Please design the upper half of the clamp that grips a drone's arm at its root. The arm is a carbon tube of 22 mm outside diameter; take its axis as datum. A lower half with plain holes sits under the tube. Two M3 x 35 bolts, 14.5 mm either side of the axis, come up through it.

They must pull your part down on the tube before any nut is fitted above. Their ends pass on through the upper plate, whose underside lies 12.5 mm above the axis and rests on your part. The next clamp stands 30 mm further along the arm.

In a hard landing the tube pushes up on the outer clamp with 1,400 N. The tube must not be crushed or slip. Each aircraft takes eight, so 800 a year.

The bolts have to tighten before any nut is fitted on top, so this half carries the threads itself: M3, tapped through its full height. The landing then puts 700 N on each bolt, or about 140 MPa over 5 mm².

I mill it from 6061-T6, which holds a thread and gives a true half bore of 22 mm. The block is 8 mm long along the arm, which spreads 1,400 N over 22 x 8 mm, only 8 MPa on the carbon. At 36 mm wide it leaves 2 mm of metal on both sides of each thread just above the split.

The lower face stops 0.3 mm above the tube's axis. Without that gap the halves could meet before they grip. Over the tube only 1.5 mm remains, which is enough because the plate backs the whole flat top.

The part in CadQuery (millimetres):

```python
"""Clamp half. The tube's axis is Z, and Y points up."""

import cadquery as cq

CLAMP_W, CLAMP_T, CLAMP_H, CLAMP_GAP, CLAMP_BOLTS, CLAMP_CORNER = 36, 8, 12.5, 0.3, 29, 1
TUBE_D = 22


def clamp_half(hole):
    """Half a root clamp; the gap between two halves lets the bolts squeeze the tube."""
    tube = cq.Workplane("XY").circle(TUBE_D / 2).extrude(CLAMP_T, both=True)
    return (
        cq.Workplane("XY", origin=(0, CLAMP_GAP, 0))
        .box(CLAMP_W, CLAMP_H - CLAMP_GAP, CLAMP_T, centered=(True, False, True))
        .edges("|Z")
        .fillet(CLAMP_CORNER)
        .cut(tube)
        .faces(">Y")
        .workplane(origin=(0, 0, 0))
        .rarray(CLAMP_BOLTS, 1, 2, 1)
        .hole(hole)
    )


result = clamp_half(3)  # M3
```
